At the top of a lazy susan's fixed spindle, something must seat the wooden column and keep the turning hub from rising. Heights are from the spindle's end.

- The spindle is 19.9 mm across, with an M8 thread in its end. Its flat face runs from 9.5 to 18.9 mm across.
- The column sits above, in upright grain, with a flat-roofed recess 46 mm across. An M8 stud in it pulls it down. The recess can be cut to any depth needed.
- The acetal hub's top, 27.6 mm across, turns 0.4 mm below the spindle's end. It touches when someone lifts the stand by its tray, with about 40 N.
- A push on the column makes the stud pull with 1.1 kN.
- Spilt water may reach it.

We build 60 stands a year.

The column needs a wider seat than the spindle's end. That face has only about 210 mm², so 1.1 kN would press on the wood with 5 MPa. A washer 44 mm across offers 1,465 mm² and brings the average down to 0.8 MPa. It fits the recess with 1 mm all round.

The same overhang covers the hub's 27.6 mm top, so the hub cannot climb off the spindle.

I cut it by laser from 4 mm sheet in 304 stainless, which bears damp, and tumble it to take off the burr, since acetal may rub on it. If half the pull acts on the overhang, about 6 mm outside the spindle's edge, the bending stress is about 30 MPa. The hole is 8.4 mm, a plain clearance for the stud. No thread is wanted here, because the stud has to draw column, washer and spindle together.

The part in OpenSCAD (millimetres):

```openscad
// Collar washer.

$fn = 96;

PLATE_T = 4;
WASHER_D = 44;
BOLT_CLEAR = 8.4;
outer = WASHER_D;
inner = BOLT_CLEAR;
thickness = PLATE_T;
eps = 0.01;

module disc() {
    difference() {
        cylinder(h = thickness, d = outer);
        translate([0, 0, -eps])
            cylinder(h = thickness + 2 * eps, d = inner);
    }
}

disc();
```
